The post of a rock breaker hangs in two jaws of its pedestal, and in each jaw one projecting piece joins the post's rear face to an upright swing pin. Seen from the pin's axis, that face is 370 mm forward, and its middle 420 mm is flat to weld to: one plate at the upper jaw, and at the lower the 60 mm edge of the post's floor with the back plate standing on it; a sleeve 180 mm across and 159.5 mm long, which holds the bushes, is welded in centrally, and the jaw is 180 mm high. The pin pulls or pushes with up to 900 kN, the post swings 85° either way past jaw webs that begin 210 mm behind the axis, and grease must reach the sleeve from outside. The yearly need is 60.

900 kN through one projection, in a gap of 180 mm, points to a single thick plate. A pair of thinner ones would add welds in the narrow space between them. It is flame cut from 100 mm S355, which leaves 40 mm above and below for the sleeve's ends and their welds.

Round the sleeve the radius is 150 mm. Beside the 180.4 mm hole that leaves (300 − 180.4) × 100 = 11,960 mm², so the pull gives 75 MPa, before counting the sleeve.

Toward the post the plate widens to 380 mm, for a long weld against sideways bending. Swung 85°, its root corner comes 157 mm behind the axis and clears the webs by 53 mm.

An M10 × 1 hole runs in from the rounded edge at 120° from the forward direction and meets the sleeve. The nipple sits there, clear of the root's weld.

CAD program (build123d, mm):

```python
"""Tongue."""

import math
from collections import namedtuple
from functools import cache
from build123d import *

Z = Vector(0, 0, 1)
MAIN = 100
LINK = 80
SLEEVE_D = {MAIN: 180, LINK: 150}
FIT_UP = 0.4  # room round what is welded into a hole; the fitter dresses the cut edge until it goes in
POST_BACK = 370
POST_IN = 210
TONGUE_T = 100
TONGUE_R = 150
NIPPLE = (10, 1)
COARSE = {5: 0.8, 8: 1.25, 10: 1.5, 12: 1.75, 16: 2, 20: 2.5, 24: 3, 30: 3.5, 36: 4, 48: 5}
POINT = math.tan(math.radians(31))  # rise of a drill's cone
Drilled = namedtuple("Drilled", "at along d depth tap pitch", defaults=(0, 0))  # tap: depth of the thread


def tapped(at, along, d, tap, depth=None, pitch=None):
    pitch = pitch or COARSE[d]
    return Drilled(at, along, d, depth or math.ceil(tap + 3 * pitch), tap, pitch)


def polar(r, degrees):
    return r * math.cos(math.radians(degrees)), r * math.sin(math.radians(degrees))


def eye(centre, r):
    return (*centre, r, "eye")


def outline(nodes):
    """A face, anticlockwise round corners (x, y), rounded corners (x, y, r) and eyes."""
    spots, radii = [Vector(n[0], n[1]) for n in nodes], [n[2] if len(n) == 4 else 0 for n in nodes]
    runs = []
    for k, a in enumerate(spots):
        b, ra, rb = spots[(k + 1) % len(nodes)], radii[k], radii[(k + 1) % len(nodes)]
        way = (b - a).normalized().rotate(Axis.Z, math.degrees(math.asin((ra - rb) / (b - a).length)))
        runs.append([a + way.cross(Z) * ra, b + way.cross(Z) * rb, way])
    edges = []
    for k, node in enumerate(nodes):
        before, after = runs[k - 1], runs[k]
        if len(node) == 3:
            back = node[2] * math.tan(math.radians(before[2].get_angle(after[2])) / 2)
            before[1], after[0] = before[1] - before[2] * back, after[0] + after[2] * back
        if len(node) > 2:
            edges.append(Edge.make_tangent_arc(before[1], before[2], after[0]))
    return Face(Wire(edges + [Edge.make_line(a, b) for a, b, _ in runs]))


def drill_of(hole):
    r, core = hole.d / 2, (hole.d - hole.pitch) / 2
    side = [(r, 0), (r, hole.tap), (core, hole.tap), (core, hole.depth)] if 0 < hole.tap < hole.depth else [(r, 0), (r, hole.depth)]
    half = Face(Wire.make_polygon([(x, 0, z) for x, z in [(0, 0), *side, (0, hole.depth + side[-1][0] * POINT)]]))
    return Plane(origin=hole.at, z_dir=hole.along).location * Solid.revolve(half, 360, Axis.Z)


def plate(nodes, t, holes=(), windows=(), drilled=()):
    with BuildPart() as piece:
        with BuildSketch():
            add(outline(nodes))
            for centre, d in holes:
                with Locations(centre):
                    Circle(d / 2, mode=Mode.SUBTRACT)
            for window in windows:
                add(outline(window), mode=Mode.SUBTRACT)
        extrude(amount=t, dir=Z)
        for hole in drilled:
            add(drill_of(hole), mode=Mode.SUBTRACT)
    return piece.part


TONGUE_GREASE = 120
TONGUE_HOLE = tapped((*polar(TONGUE_R, TONGUE_GREASE), TONGUE_T / 2), (*polar(-1, TONGUE_GREASE), 0), NIPPLE[0], 8, TONGUE_R - SLEEVE_D[MAIN] / 2 + 2, NIPPLE[1])


@cache
def make_tongue():
    return plate([eye((0, 0), TONGUE_R), (POST_BACK, -POST_IN + 20), (POST_BACK, POST_IN - 20)], TONGUE_T, [((0, 0), SLEEVE_D[MAIN] + FIT_UP)], drilled=[TONGUE_HOLE])


result = make_tongue()
```
